Under a turning table, a 12 mm laminate shelf carries two sprung current brushes of 0.4 kg each. It has to stand 70 mm above a steel base plate, held at two points. At each point an M8 screw comes down through the shelf into a thread in the plate and may be pulled up to 10 kN. The part needed here keeps shelf and plate apart round that screw; 400 a year, in a dry indoor machine.

Only one size matters, the 70 mm between the end faces, because it sets how far the brushes stand from their running faces. A plain round spacer of S235 bright bar, faced at both ends, gives it.

The bore is 9 mm, clearance for M8. At 70 mm it is nearly eight diameters deep, so it is drilled from both ends. The 20 mm outside leaves a ring of 220 mm2 at the chamfered faces; 10 kN on it is 45 MPa, low for the steel and bearable for the laminate. Small chamfers take the burr off the outer edges, while the inner edges stay sharp and keep the full bearing face.

CAD program (FreeCAD, mm):

```python
"""Shelf spacer."""

import FreeCAD as App
import Part
from FreeCAD import Vector

CLEAR = {3: 3.4, 4: 4.5, 5: 5.5, 6: 6.6, 8: 9, 10: 11, 12: 13.5}  # ISO 273, medium
LEAD_IN = 0.5
SPACER_D = 20
BRUSH_SHELF_H = 70

length = BRUSH_SHELF_H

tube = Part.makeCylinder(SPACER_D / 2, length)
rims = [e for e in tube.Edges if isinstance(e.Curve, Part.Circle)]
tube = tube.makeChamfer(LEAD_IN, rims)
tube = tube.cut(Part.makeCylinder(CLEAR[8] / 2, length + 2, Vector(0, 0, -1)))

result = tube
Part.show(result)
```
